Tyre repairers want to lay a soft ribbon of warm raw rubber, up to 15 mm wide, into damage 40 mm deep, through an opening of 30 mm. The nozzle is the part of their handheld extruder that goes in.

It fits the front cap, which has an M16 x 1.5 thread running 20 mm back from a flat face about 20 mm across. The extruder's screw turns 22 mm behind that face and can come 2 mm forward.

Rubber arrives at about 80 C and up to 100 bar, and swells as it leaves. The operator may lean on the tip with both hands, 400 N in all, even sideways. Leftover rubber cures inside, so the nozzle has to come off with an ordinary spanner. Yearly need: 1,000.

Reach sets the shape. For 50 mm ahead of the cap nothing is wider than the hexagon, 24.2 mm over its corners, so the nozzle passes the 30 mm opening with 10 mm of depth to spare.

It is turned from 21 mm hexagon bar, which leaves the spanner flats ready made. The steel is free-cutting 11SMnPb30, nickel-plated against rust.

- **Slot, 13 x 3 mm.** It is narrower than the 15 mm ribbon because the rubber swells; the final width is to be tested. An 8 mm bore feeds it.
- **Flattened tip.** The 14 mm spout flares to 17 mm and thins to 6 mm, which leaves 1.5 mm of steel along each side of the slot at the tip. The thinnest steel is 1.05 mm, under each flat where the bore ends, 13 mm from the tip; 100 bar puts about 10 MPa x 4 mm / 1.05 mm = 38 MPa on it, which it bears.
- **Thread.** It starts behind a 3 mm relief and ends 20 mm behind the face, level with the cap's thread and 2 mm ahead of the working screw. The 13.6 mm relief is the weakest place: 400 N x 53 mm / 217 mm3 = 98 MPa, which this steel bears.

The part in build123d (millimetres):

```python
"""Nozzle. Its tip is at z = 0 and z runs back toward the extruder; the cap's face is at z = 50."""

from build123d import *

X_CAP = 50
NOZZLE_M = 16
NOZZLE_L = 70
NOZZLE_BORE = 8
HEX_AF = 21
SPOUT_L, SPOUT_D, FLARE_L, TIP_D, TIP_T, WEDGE = 36, 14, 30, 17, 6, 9
SLIT_W, SLIT_L, SLIT_DEEP = 3, 13, 14
CUT = Mode.SUBTRACT


def block(x0, x1, y0, y1, z0, z1, mode=Mode.ADD):
    with Locations(((x0 + x1) / 2, (y0 + y1) / 2, (z0 + z1) / 2)):
        Box(abs(x1 - x0), abs(y1 - y0), abs(z1 - z0), mode=mode)


def outline_of(profile):
    """The half section through (diameter, z) corners; a third size rounds its corner."""
    with BuildSketch() as half:
        Polygon(*[(d / 2, z) for d, z, *_ in profile], align=None)
        for d, z, r in (corner for corner in profile if len(corner) > 2):
            fillet(half.vertices().sort_by_distance((d / 2, z))[0], r)
    return half.sketch


def turned(profile):
    with BuildPart() as body:
        with BuildSketch(Plane.XZ):
            add(outline_of(profile))
        revolve()
    return body.part


def drilled(d, depth, tap=0, tapped=0):
    """A blind hole from the origin along z, with the drill's point, and its thread at the major diameter."""
    mouth = [(tap, 0), (tap, tapped), (d, tapped)] if tap else [(d, 0)]
    return turned([(0, 0), *mouth, (d, depth), (0, depth + 0.3 * d)])


NOZZLE_SPOUT = [(TIP_D, 0), (SPOUT_D, FLARE_L), (SPOUT_D, SPOUT_L), (HEX_AF - 0.5, SPOUT_L), (HEX_AF + 3.5, SPOUT_L + 1.2)]
NOZZLE_STUD = [(HEX_AF + 3.5, X_CAP - 1.2), (HEX_AF - 0.5, X_CAP), (13.6, X_CAP), (13.6, X_CAP + 3), (NOZZLE_M, X_CAP + 3), (NOZZLE_M, NOZZLE_L - 1), (NOZZLE_M - 2, NOZZLE_L)]

with BuildPart() as nozzle:
    with BuildSketch():
        RegularPolygon(HEX_AF / 2, 6, major_radius=False)
    extrude(amount=NOZZLE_L)
    add(turned([(0, 0), *NOZZLE_SPOUT, *NOZZLE_STUD, (0, NOZZLE_L)]), mode=Mode.INTERSECT)
    for side in (0, 180):
        with Locations(Rot(0, 0, side) * Location((TIP_T / 2, 0, 0), (0, WEDGE, 0))):
            block(0, 10, -12, 12, -2, FLARE_L, CUT)
    with Locations(Location((0, 0, NOZZLE_L), (180, 0, 0))):
        add(drilled(NOZZLE_BORE, NOZZLE_L - SLIT_DEEP + 1), mode=CUT)
    with BuildSketch():
        SlotOverall(SLIT_L, SLIT_W, rotation=90)
    extrude(amount=SLIT_DEEP, mode=CUT)

result = nozzle.part
```
